When a short circuit strikes, this moving part of a circuit breaker's magnet jumps up 3 mm and carries a plastic striker that trips the latch; it has to stay down at 375 ampere-turns and move by 625. From the fixed core's pole face, measured downward, it slides in a tube of 6 mm bore and rests on a stop at 16.8 mm, the yoke's lower arm surrounds the tube from 14.8 to 16 mm with a 7.6 mm hole, and the 2 mm striker comes down the axis and ends at 6 mm, where it must be held firmly. A return spring of 2.7 mm outside diameter presses on its top with about 0.28 N at rest. The breaker works indoors at -5 to 40 °C for 4,000 operations, and 600,000 plungers are needed a year.

With the stop at 16.8 mm and a 3 mm stroke, the plunger is 13.8 mm long. At rest it therefore reaches right through the yoke's lower arm, and the flux crosses only 0.9 mm from the hole's edge. If it ended above the arm, there would be a second long air gap.

The diameter is 5.8 mm, which leaves 0.2 mm of play in the tube. About 20 mm² of flat pole face remains round the striker. As a first estimate, with all the ampere-turns across the 3 mm gap, the pull is B²A / 2µ0: at 375 (0.157 T) 0.2 N, and at 625 (0.26 T) 0.5 N. The spring's 0.28 N lies between them. Friction and stray flux make this a matter for test.

A blind hole 1.92 mm wide and 3 mm deep grips the 2 mm striker by a press fit. Both ends have 0.2 mm chamfers, so no sharp edge scrapes the tube.

Soft low-carbon steel suits both the magnet and cold heading, which sizes and hollows the slug in one blow. It is zinc plated.

The model, in FreeCAD:

```python
"""Plunger. z = 0 is its lower end, on the stop 16.8 below the core's pole face, and z points up.

YOKE_Z (the middles of the yoke's arms), TUBE_LOW and STRIKER_TOP are heights
from the bottom of the breaker's case, where the pole face is at 36.4.
"""

import FreeCAD as App
import Part
from FreeCAD import Vector

YOKE_Z = (21, 43)
YOKE_T = 1.2
TUBE_BORE = 6
TUBE_LOW = 19.6
CORE_L = 6
STROKE = 3
STRIKER_L = 14.5
STRIKER_TOP = 44.9
STRIKER_SEAT = 1.92
CORE_TOP = YOKE_Z[1] - YOKE_T / 2
PLUNGER_TOP = CORE_TOP - CORE_L - STROKE

part = Part.makeCylinder(TUBE_BORE / 2 - 0.1, PLUNGER_TOP - TUBE_LOW)
rims = [e for e in part.Edges if isinstance(e.Curve, Part.Circle)]
part = part.makeChamfer(0.2, rims)
seat = Part.makeCylinder(
    STRIKER_SEAT / 2, STRIKER_L, Vector(0, 0, STRIKER_TOP - STRIKER_L - TUBE_LOW)
)
part = part.cut(seat)

result = part
Part.show(result)
```
